In a robot's forearm, torque must pass from a strain-wave reducer to a thin diaphragm 91 mm ahead of it, through the middle of a fixed bearing post.

Datum is the reducer's output face. It has twelve M4 threads on a 57 mm circle and a 46 mm recess, 4.5 mm deep. The reducer's input shaft, 35 mm across, turns at another speed inside that recess and ends 1 mm beyond the face. The diaphragm lies at 91 mm and has eight 6.6 mm holes on a 37 mm circle round a 25 mm opening. A 20 mm shaft runs through everything.

The post goes on after this part. Its bore is 74 mm up to 16 mm, narrows to 54 by 26 mm, and a cap of 51 mm bore sits at 68 to 77 mm.

Torque is 63 N m, with peaks of 137; tilting loads go elsewhere. Yearly need: 1,200.

Everything here is round about one axis, so I turn it from C45 and drill the two bolt circles.

The rear flange is 70 mm across and 10 mm thick, 2 mm clear of the post's bore. A 4 mm pilot centres it in the reducer. The 38 mm bore clears the input shaft by 1.5 mm. The front hub is 49 mm across, which lets the post and its 51 mm cap pass over it. It carries eight M6 threads, 10.5 mm deep, and its 25 mm bore clears the running shaft by 2.5 mm.

Between them the waist is 42 mm outside with a 2 mm wall. At 137 N m it sees 29 MPa and twists about 0.06° over its 62 mm, so more wall would only add weight. At the hub's 18.5 mm radius the peak is 7.4 kN, under 1 kN for each M6, and the clamped joint carries it by friction.

The part in CadQuery (millimetres):

```python
"""Drive tube. Takes the reducer's torque through the post to the diaphragm. Its axis is z; the datum, the reducer's output face, lies at z = 327, and the diaphragm at z = 418"""

import math
import cadquery as cq

LEAD = 0.5  # lead-in chamfer
PLAY = 0.02  # comes off a spigot or shaft that slides in
PITCH = {3: 0.5, 4: 0.7, 5: 0.8, 6: 1, 8: 1.25, 10: 1.5, 12: 1.75, 16: 2}
CORE_DRILL = {3: 2.5, 4: 3.3, 5: 4.2, 6: 5, 8: 6.8, 10: 8.5, 12: 10.2, 16: 14}
CLEARANCE = {3: 3.4, 4: 4.5, 5: 5.5, 6: 6.6, 8: 9, 10: 11, 12: 13.5, 16: 17.5}
ARM_FRONT = 306
DRIVE_TUBE, DRIVE_FLANGE, DRIVE_PILOT = (38, 42), (70, 10), (46, 4)  # bore and outside; diameter and length
DRIVE_HUB, DRIVE_HUB_L, DRIVE_HUB_CIRCLE = (25, 49), 16, 37  # bore and outside
DIAPHRAGM_X = 418
A4_FACE_Z = 21
A4_OUT_CIRCLE = 57

A4_OUTPUT_X = ARM_FRONT + A4_FACE_Z
DRIVE_WAIST = (A4_OUTPUT_X + DRIVE_FLANGE[1], DIAPHRAGM_X - DRIVE_HUB_L - 3)


def disc(diameter, low, high):
    return cq.Workplane("XY", origin=(0, 0, low)).circle(diameter / 2).extrude(high - low)


def tapped(size, length):
    """A tapped hole's tool, from the origin down: thread, core drill and drill point."""
    r, tip, depth = size / 2, CORE_DRILL[size] / 2, length + 3 * PITCH[size]
    return (
        cq.Workplane("XZ")
        .polyline([
            (0, 0), (r, 0), (r, -length), (tip, -length), (tip, -depth),
            (0, -depth - tip / math.tan(math.radians(140 / 2))),
        ])
        .close()
        .revolve(360, (0, 0, 0), (0, 1, 0))
        .val()
    )


rear, front = A4_OUTPUT_X, DIAPHRAGM_X

pilot = disc(DRIVE_PILOT[0] - PLAY, rear - DRIVE_PILOT[1], rear).faces("<Z").edges().chamfer(LEAD)
flange = disc(DRIVE_FLANGE[0], rear, DRIVE_WAIST[0]).edges("%CIRCLE").chamfer(LEAD)
waist = disc(DRIVE_TUBE[1], *DRIVE_WAIST)
hub = disc(DRIVE_HUB[1], DRIVE_WAIST[1], front).faces(">Z").edges().chamfer(LEAD)

tube = (
    pilot.union(flange).union(waist).union(hub)
    .cut(disc(DRIVE_TUBE[0], rear - DRIVE_PILOT[1], front - DRIVE_HUB_L))
    .cut(disc(DRIVE_HUB[0], front - DRIVE_HUB_L, front))
)

rear_holes = (
    cq.Workplane("XY", origin=(0, 0, rear))
    .polarArray(A4_OUT_CIRCLE / 2, 0, 360, 12)
    .circle(CLEARANCE[4] / 2)
    .extrude(DRIVE_FLANGE[1])
)

thread = tapped(6, 10.5)
front_holes = (
    cq.Workplane("XY", origin=(0, 0, front))
    .polarArray(DRIVE_HUB_CIRCLE / 2, 0, 360, 8)
    .eachpoint(lambda loc: thread.moved(loc))
)

result = tube.cut(rear_holes).cut(front_holes)
```
